- Housing and air cylinder of a four-jaw gripper under 1.2 kg. Millimetres, z from the rear face.
- Piston: 62.9 across, z 14.5–26, moves forward 9.8. Its 32 recess holds a bumper, bore 22, front face at z 22.
- Rod 15.95, packing 16 x 22 x 3. Wedge head seats at z 41: hub 34, four 11-wide arms to radius 29.5.
- Four steel jaws on x and y: foot 24 x 10.92, underside z 46, neck 11.98. Each takes 750 N at z 98.
- Rear: centring disc 65 x 2; back cover 64.92, z 2.5–9.5, with 65 circlip; two 5 mm pins at y ±38.
- Mounting screws at x ±19, y ±33: M6 from behind or M5 from the front.
- Front plate 54.5 x 2, underside z 62; four M3 screws, radius 22, between jaws.
- Two M5 air fittings, 7 bar; round 4 mm switches outside.
- 1,200 yearly.

The mass limit asks for aluminium, and steel jaws sliding in it ask for a hard surface, so I use 6061-T6, hard anodised. The stock is an extrusion with both undercut switch grooves in it; turning and milling do the rest.

An 86 mm outside leaves 1.9 mm beyond the M6 threads. The dividing wall carries a 30 mm boss that enters the piston's recess. Its shoulder at z 31.8 meets the bumper after 9.8 mm. The boss holds the packing between two rod lands, 2.9 and 2.7 mm long.

Two crossing T-slots, 24.6 mm wide and 11 mm high, guide the jaws. Their necks are cut 12.06 mm wide, and the coating takes 0.025 mm. An inside grip levers the lips up at the rim, where the front chamfer leaves 2 mm, so their roots have a 1 mm radius. Life there is to be tested.

The rear port opens into a 65.6 mm relief, and a 20 degree ramp leads the piston seal into the bore.

CAD program (CadQuery, mm):

```python
"""Body."""

from math import atan2, cos, degrees, hypot, radians, sin, tan
import cadquery as cq

JAW_ANGLES = (0, 90, 180, 270)
LEAD_IN = 0.5
EDGE_BREAK = 0.3
DRILL_POINT = 140
TAP_DRILL = {3: 2.5, 5: 4.2, 8: 6.8}
BODY_D, BODY_H = 86, 64
FRONT_CHAMFER = 5
LINE_Z, LINE_W, LINE_DEPTH = 44, 0.5, 0.2  # where the two turned lengths meet
SWITCH_ANGLES = (135, 225)  # grooves for round 4 mm cylinder switches
SWITCH_R, SWITCH_D = 38.5, 4.3
SWITCH_THROAT, SWITCH_FLARE_R, SWITCH_FLARE, SWITCH_ROUND = 3.2, 40.5, 45, 0.5
MOUNT_X, MOUNT_Y = 38, 66
MOUNT_HOLE_D = 5.2
MOUNT_THREAD, MOUNT_THREAD_DEPTH = 6, 12
MOUNT_POCKET_W, MOUNT_POCKET_DEPTH = 9.5, 14
MOUNT_PLACES = [(sx * MOUNT_X / 2, sy * MOUNT_Y / 2) for sx, sy in ((1, 1), (-1, 1), (-1, -1), (1, -1))]
RECESS_D, RECESS_DEPTH = 65, 2.5  # centring recess, +0.05/0
DOWEL_D, DOWEL_DEPTH, DOWEL_R = 5.02, 5, 38  # for ISO 2338 pins of 5 mm
DOWEL_DRILL_D, DOWEL_DRILL_DEPTH = 4.8, 5.8  # under the reamed length
DOWEL_SLOT_L, DOWEL_SLOT_START = 7, 34.5
PORTS = {"opening": (20, 12), "closing": (-20, 36)}
PORT_THREAD, PORT_THREAD_DEPTH, PORT_DRILL_DEPTH = 5, 5.5, 7.5  # depths
PORT_FACE_D, PORT_FACE_R = 10, 42
PORT_PASSAGE_D = 2
BORE_D, BORE_END_Z = 63, 37.5
COVER_STOP_Z, COVER_STOP_D, COVER_STOP_LAND = 9.3, 64.2, 0.3  # a low rib, on whose 30 degree flank the back cover stops
PORT_RELIEF_D, PORT_RELIEF_END_Z = 65.6, 13.2  # the opening port breaks out here, 0.5 clear of the passing piston seal
BORE_RAMP = radians(20)  # leads the piston seal from the relief into the bore
SEAL_RAMP = 0.9  # length of the 30 degree lead-ins that an O-ring passes
RING_GROOVE_D, RING_GROOVE_W = 68, 2.65  # DIN 472, bore 65
BOSS_D, BOSS_Z = 30, 31.8  # its shoulder stops the bumper
BOSS_NOSE_D, BOSS_NOSE_Z = 21, 30.8  # carries the rod's rear land on through the bumper
ROD_BORE_D, ROD_LEAD_IN = 16, 0.8
PACKING_D = 22
PACKING_GROOVE_Z, PACKING_GROOVE_W = 34, 3.5
POCKET_D, POCKET_Z = 36, 41
TIP_SLOT_R = 35  # room for the wedge's tips, as wide as the neck
GUIDE_Z, GUIDE_H, GUIDE_W = 46, 11, 24.6
GUIDE_NECK_W = 12.06  # before anodising, which takes 0.025 off each slot
GUIDE_RELIEF = 0.5  # along the middle of the floor
LIP_CHAMFER = 0.7  # clears the radius at the root of the jaw's neck
LIP_RADIUS = 1  # at the root of the lips, which the jaws lever up at the rim when they grip from inside
PLATE_SEAT_D = 55
PLATE_T = 2
PLATE_Z = BODY_H - PLATE_T
SCREW_CIRCLE_R, SCREW_START = 22, 45
SCREW_D = 3
SCREW_THREAD_DEPTH, SCREW_DRILL_DEPTH = 7.5, 9.5
SCREW_PLACES = [(SCREW_CIRCLE_R * cos(radians(a + SCREW_START)), SCREW_CIRCLE_R * sin(radians(a + SCREW_START))) for a in JAW_ANGLES]


def turned(points):
    """Revolves an outline of (radius, height) about Z."""
    return cq.Workplane("XZ").polyline(points).close().revolve(360, (0, 0, 0), (0, 1, 0))


def tapped_hole(thread, thread_depth, drill_d, drill_depth):
    """A countersunk blind thread, down from its mouth at the origin."""
    r, core = thread / 2, drill_d / 2
    return turned([(0, 0), (r + EDGE_BREAK, 0), (r, -EDGE_BREAK), (r, -thread_depth), (core, -thread_depth), (core, -drill_depth),
                   (0, -drill_depth - core / tan(radians(DRILL_POINT / 2)))])


def mirrored(side):
    """A closed outline from its half on the +y side."""
    return [*[(x, -y) for x, y in side], *side[::-1]]


def switch_groove():
    """One switch groove, opening toward +X: a round seat, a throat and a flared mouth."""
    reach = BODY_D / 2 + 2
    mouth = SWITCH_THROAT / 2 + (reach - SWITCH_FLARE_R) * tan(radians(SWITCH_FLARE))
    side = [(SWITCH_R, SWITCH_THROAT / 2), (SWITCH_FLARE_R, SWITCH_THROAT / 2), (reach, mouth)]
    seat = cq.Workplane("XY").center(SWITCH_R, 0).circle(SWITCH_D / 2).extrude(BODY_H)
    return (
        cq.Workplane("XY")
        .polyline(mirrored(side))
        .close()
        .extrude(BODY_H)
        .union(seat)
        .edges("|Z")
        .filter(lambda e: SWITCH_R < e.Center().x < BODY_D / 2)
        .fillet(SWITCH_ROUND)
    )


def port_plane(angle, z):
    """Spot face of an air port."""
    x, y = cos(radians(angle)), sin(radians(angle))
    return cq.Plane(origin=(PORT_FACE_R * x, PORT_FACE_R * y, z), xDir=(0, 0, 1), normal=(x, y, 0))


def bore_entry():
    """Outline of (radius, height) from the centring recess, over the cover's stop and the port's relief, into the bore."""
    recess, stop, relief, bore = RECESS_D / 2, COVER_STOP_D / 2, PORT_RELIEF_D / 2, BORE_D / 2
    crest = COVER_STOP_Z + (recess - stop) * SEAL_RAMP / LEAD_IN
    return [(recess, COVER_STOP_Z), (stop, crest), (stop, crest + COVER_STOP_LAND), (relief, crest + COVER_STOP_LAND + relief - stop),
            (relief, PORT_RELIEF_END_Z), (bore, PORT_RELIEF_END_Z + (relief - bore) / tan(BORE_RAMP))]


r, recess, bore, rod, seat, pocket = BODY_D / 2, RECESS_D / 2, BORE_D / 2, ROD_BORE_D / 2, PLATE_SEAT_D / 2, POCKET_D / 2

# Barrel, with the cylinder behind the dividing wall and the wedge pocket in front of it
body = turned([(recess + LEAD_IN, 0), (r - LEAD_IN, 0), (r, LEAD_IN), (r, BODY_H - FRONT_CHAMFER), (r - FRONT_CHAMFER, BODY_H),
               (seat + EDGE_BREAK, BODY_H), (seat, BODY_H - EDGE_BREAK), (seat, PLATE_Z), (pocket + LEAD_IN, PLATE_Z), (pocket, PLATE_Z - LEAD_IN),
               (pocket, POCKET_Z), (rod + ROD_LEAD_IN, POCKET_Z), (rod, POCKET_Z - ROD_LEAD_IN), (rod, BOSS_NOSE_Z + EDGE_BREAK), (rod + EDGE_BREAK, BOSS_NOSE_Z),
               (BOSS_NOSE_D / 2, BOSS_NOSE_Z), (BOSS_NOSE_D / 2, BOSS_Z), (BOSS_D / 2, BOSS_Z), (BOSS_D / 2, BORE_END_Z), (bore, BORE_END_Z),
               *bore_entry()[::-1], (recess, LEAD_IN)])
body = body.cut(cq.Workplane("XY", origin=(0, 0, LINE_Z)).circle(r + 1).circle(r - LINE_DEPTH).extrude(LINE_W / 2, both=True))

# Groove for the retaining ring, with a ramp on which the cover's O-ring leaves it; groove for the rod packing
ring_end = RECESS_DEPTH + RING_GROOVE_W
body = body.cut(turned([(0, RECESS_DEPTH), (RING_GROOVE_D / 2, RECESS_DEPTH), (RING_GROOVE_D / 2, ring_end), (recess + LEAD_IN, ring_end),
                        (recess, ring_end + SEAL_RAMP), (0, ring_end + SEAL_RAMP)]))
body = body.cut(cq.Workplane("XY", origin=(0, 0, PACKING_GROOVE_Z)).circle(PACKING_D / 2).extrude(PACKING_GROOVE_W))

# Switch grooves
for angle in SWITCH_ANGLES:
    body = body.cut(switch_groove().rotate((0, 0, 0), (0, 0, 1), angle))

# Two crossing T-slots, and the slots in which the wedge's tips sink
neck, wing, lip = GUIDE_NECK_W / 2, GUIDE_W / 2, GUIDE_Z + GUIDE_H
t_slot = [(neck, GUIDE_Z - GUIDE_RELIEF), (neck, GUIDE_Z), (wing, GUIDE_Z), (wing, lip), (neck + LIP_CHAMFER, lip), (neck, lip + LIP_CHAMFER), (neck, BODY_H)]
guide = (
    cq.Workplane("YZ")
    .polyline([*t_slot, *[(-y, z) for y, z in t_slot[::-1]]])
    .close()
    .extrude(r + 1, both=True)
    .faces("<Y or >Y")
    .edges(">Z")
    .fillet(LIP_RADIUS)
)
tip_slot = cq.Workplane("XY", origin=(0, 0, POCKET_Z)).slot2D(2 * TIP_SLOT_R, GUIDE_NECK_W).extrude(GUIDE_Z - POCKET_Z)
for angle in JAW_ANGLES[:2]:
    body = body.cut(guide.rotate((0, 0, 0), (0, 0, 1), angle))
    body = body.cut(tip_slot.rotate((0, 0, 0), (0, 0, 1), angle))

# Mounting holes: open pockets in front, threads behind
for x, y in MOUNT_PLACES:
    mount_r = hypot(x, y)
    body = body.cut(
        cq.Workplane("XY", origin=(0, 0, BODY_H))
        .pushPoints([(x * r / mount_r, y * r / mount_r)])
        .slot2D(2 * (r - mount_r) + MOUNT_POCKET_W, MOUNT_POCKET_W, degrees(atan2(y, x)))
        .extrude(-MOUNT_POCKET_DEPTH)
    )
pocket_floor = cq.Workplane("XY", origin=(0, 0, BODY_H - MOUNT_POCKET_DEPTH))
back = cq.Workplane(cq.Plane(origin=(0, 0, 0), xDir=(1, 0, 0), normal=(0, 0, -1)))  # its y runs along -Y
body = (
    body.copyWorkplane(pocket_floor)
    .pushPoints(MOUNT_PLACES)
    .cskHole(MOUNT_HOLE_D, MOUNT_HOLE_D + 2 * EDGE_BREAK, 90)
    .copyWorkplane(back)
    .pushPoints(MOUNT_PLACES)
    .cskHole(MOUNT_THREAD, MOUNT_THREAD + 2 * EDGE_BREAK, 90, MOUNT_THREAD_DEPTH)
)

# Dowel hole and slot
body = (
    body.copyWorkplane(back)
    .pushPoints([(0, DOWEL_R)])
    .cskHole(DOWEL_D, DOWEL_D + 2 * EDGE_BREAK, 90, DOWEL_DEPTH)
    .copyWorkplane(back)
    .pushPoints([(0, DOWEL_R)])
    .hole(DOWEL_DRILL_D, DOWEL_DRILL_DEPTH)
)
dowel_slot = (
    cq.Workplane("XY")
    .pushPoints([(0, DOWEL_SLOT_START + DOWEL_SLOT_L / 2)])
    .slot2D(DOWEL_SLOT_L, DOWEL_D, 90)
    .extrude(DOWEL_DEPTH)
)
body = (
    body.cut(dowel_slot)
    .edges(cq.selectors.BoxSelector((-DOWEL_D, DOWEL_SLOT_START, -0.1), (DOWEL_D, DOWEL_SLOT_START + DOWEL_SLOT_L, 0.1)))
    .chamfer(EDGE_BREAK)
)

# Threads for the cover plate
screw_hole = tapped_hole(SCREW_D, SCREW_THREAD_DEPTH, TAP_DRILL[SCREW_D], SCREW_DRILL_DEPTH)
for x, y in SCREW_PLACES:
    body = body.cut(screw_hole.translate((x, y, PLATE_Z)))

# Air ports
port_hole = (
    cq.Workplane("XY")
    .circle(PORT_FACE_D / 2)
    .extrude(r - PORT_FACE_R + 1)
    .union(tapped_hole(PORT_THREAD, PORT_THREAD_DEPTH, TAP_DRILL[PORT_THREAD], PORT_DRILL_DEPTH))
    .union(cq.Workplane("XY").circle(PORT_PASSAGE_D / 2).extrude(-(PORT_FACE_R - bore + 1)))
)
for port in PORTS.values():
    body = body.cut(cq.Workplane(obj=port_hole.val().moved(cq.Location(port_plane(*port)))))

result = body
```
